Please design the latch of a circuit breaker's trip lock, 200,000 a year. It passes the handle's push on while a prop holds it, and lets go when the prop drops.

Take the pivot as datum, a 1.6 mm pin, with the latch upright and locked:
- A plate and the pin's head leave 1.45 mm for the latch's thickness.
- A link of 1.4 mm wire passes through it 4.2 mm below the pin. It thrusts with about 20 N along a line 1.3 mm from the pin, which turns the latch toward the prop.
- The prop's flat end lies in the plane through pin and link. It starts 7 mm below the pin and is 2.9 mm wide. It drops 1 mm to release.
- Two pegs stop the latch's flanks, 2.4 mm each side of its centreline: one after 11° of turning back from the prop, 5.7 mm down the flank from the pin, the other 56° beyond it, 4 mm down.

The edge must release the same way after 20,000 operations, without lubrication, from -25 to 55 °C.

What matters is the small edge that slides off the prop: if it wears or rusts, the trip point moves. So the latch is hardened stainless steel, 50 HRC, blanked from 1.21 mm strip and polished by tumbling. It needs no plating that could rub off.

The prop carries little: 20 × 1.3 / 7.3 = about 3.6 N. The tooth bears on it with a flat face that lies on the latch's centreline. About 0.55 mm of the flat's height overlaps the prop, so the pressure is 3.6 / (0.55 × 1.21) = 5 MPa. The tip is rounded to 0.25 mm, so that it slides off the prop without digging in.

The body is 4.7 mm wide, which brings its straight flanks to the two pegs. The pin's hole is 1.7 mm and the link's 1.55 mm, both loose enough to turn freely. The rounded top leaves 1.5 mm of steel round the pin. Everything is flat, so one die makes the whole shape.

The model, in build123d:

```python
"""Latch, upright as when locked, with the prop on its +X side. The pin's centre is at X -7.8, Y 7.8, not at the origin."""

from build123d import *

PLAY = 0.1
LATCH_PIN_D = 1.6
PROP_R = 7.8
EYE_R = 4.2
LATCH_HALF = 2.35
LINK_WIRE = 1.4
THICK = 1.21
CUT = Mode.SUBTRACT
LATCH_PIN = Vector(-PROP_R, PROP_R)


def outline(*corners):
    """A polygon; a third number rounds that corner."""
    with BuildSketch() as sketch:
        Polygon(*[tuple(c)[:2] for c in corners], align=None)
        for x, y, radius in (c for c in corners if isinstance(c, tuple) and len(c) == 3):
            fillet(sketch.vertices().sort_by_distance((x, y))[0], radius)
    return sketch.sketch


def disc(diameter, at=(0, 0)):
    with BuildSketch() as sketch, Locations(at):
        Circle(diameter / 2)
    return sketch.sketch


LATCH_EDGE = [(x - PROP_R, y, radius) for x, y, radius in (  # the flat of its tooth bears on the end of the prop
    (LATCH_HALF, 10.15, 2.3), (-LATCH_HALF, 10.15, 2.3), (-LATCH_HALF, 0.9, 1), (0, -0.14, 0.25), (0, 1.3, 0.4), (LATCH_HALF, 1.3, 1.8))]
LATCH_HOLES = [(LATCH_PIN_D + PLAY, LATCH_PIN), (LINK_WIRE + 0.15, LATCH_PIN - (0, EYE_R))]

with BuildPart() as part:
    with BuildSketch():
        add(outline(*LATCH_EDGE))
        add([disc(*hole) for hole in LATCH_HOLES], mode=CUT)
    extrude(amount=THICK)

result = part.part
```
